- Fixed pivot of a grab's jaw; the jaw swings 63° on it at every grab, in grit.
- Datum: the outer face of the first collar, with distances along the axis.
- Held in two 25 mm bores: from 0 to 26 and from 118 to 134. The 6 mm cheeks that carry them lie from 20 to 26 and from 118 to 124.
- The jaw turns on two bronze bushes, from 28 to 58 and from 86 to 116. The room between them must be filled with grease from outside, through an M8×1 nipple 10 mm high that stones can't knock off.
- An M8 set screw at 9 mm locks the pin; its tip can enter 4 mm.
- Load from the jaw: 43 kN, shared by the bushes.
- 600 a year. It must push out by hand once unlocked.

With half the load in each bush, 20 mm from the middle of the nearest cheek, the pin bends with 21,500 × 20 = 430,000 Nmm. At 25 mm that is about 285 MPa. Plain structural steel would have little left for shocks, so I use 42CrMo4. Induction hardening and grinding give the bronze a hard, smooth surface.

The pin is turned from bar to 134 mm, flush with both collars, and ground to 24.92 mm so that it slides out. A pocket 8.2 mm wide and 4 mm deep, 9 mm from one end, takes the screw's tip. The corner round its floor is rounded by 0.5 mm. Its rim is drawn sharp and must be broken by 0.5 mm too before the pin is fitted, or it can scrape the bores as the pin slides.

Grease enters at the other end. The nipple sits in a recess 11 mm deep, so it is fully sunk. A 7 mm drilling leads along the axis to a 5 mm cross hole at 67 mm, between the bushes. Bending hardly notices the axial hole, as it lies in the middle of the section.

The part in CadQuery (millimetres):

```python
"""Main pin. Grease goes from a sunk nipple along the axis and out between the bushes."""

from math import radians, tan
import cadquery as cq

EDGE = 0.5  # edge break
LEAD = 1  # lead-in chamfer
M8F = (8, 1, 7)
PLATE = 6
BRACKET_HALF = 52
MAIN_D = 25
PIN_PLAY = 0.08
PIVOT_COLLAR, PIVOT_LOCK = (41, 10, 35, PLATE, MAIN_D), (41, 20, 35, PLATE, MAIN_D)
LOCK_AT = 11
POCKET_D, POCKET_DEPTH = 8.2, 4  # for the locking screw's tip
MAIN_LEN = 2 * BRACKET_HALF + PIVOT_COLLAR[1] + PIVOT_LOCK[1]
MAIN_POCKET = PIVOT_LOCK[1] - LOCK_AT
RECESS_D, RECESS_DEPTH, GREASE_D, GREASE_TAP = 16, 11, 5, 8


def drilling(*steps, point=140):
    """The room of a stepped blind hole below z = 0, from (diameter, depth) steps; the last ends in a drill's point."""
    corners, top = [(0, 0)], 0
    for d, depth in steps:
        corners += [(d / 2, -top), (d / 2, -depth)]
        top = depth
    corners.append((0, -top - d / 2 / tan(radians(point / 2))))
    return cq.Workplane("XZ").polyline(corners).close().revolve(360, (0, 0, 0), (0, 1, 0))


def pin(d, length, pocket):
    """A ground pin, with a pocket for the locking screw so far from its end at z = 0."""
    screw_room = (
        cq.Workplane("YZ", origin=(d / 2, 0, pocket))
        .circle(POCKET_D / 2)
        .extrude(-POCKET_DEPTH)
        .faces("<X")
        .edges()
        .fillet(EDGE)
    )
    return (
        cq.Workplane("XY")
        .circle((d - PIN_PLAY) / 2)
        .extrude(length)
        .faces("|Z")
        .edges()
        .chamfer(LEAD)
        .cut(screw_room)
    )


grease_way = drilling(
    (RECESS_D, RECESS_DEPTH),
    (M8F[0], RECESS_DEPTH + GREASE_TAP),
    (M8F[2], MAIN_LEN / 2 + GREASE_D),
).translate((0, 0, MAIN_LEN))

grease_outlet = (
    cq.Workplane("XZ", origin=(0, 0, MAIN_LEN / 2))
    .circle(GREASE_D / 2)
    .extrude(-MAIN_D / 2)
)

result = pin(MAIN_D, MAIN_LEN, MAIN_POCKET).cut(grease_way).cut(grease_outlet)
```
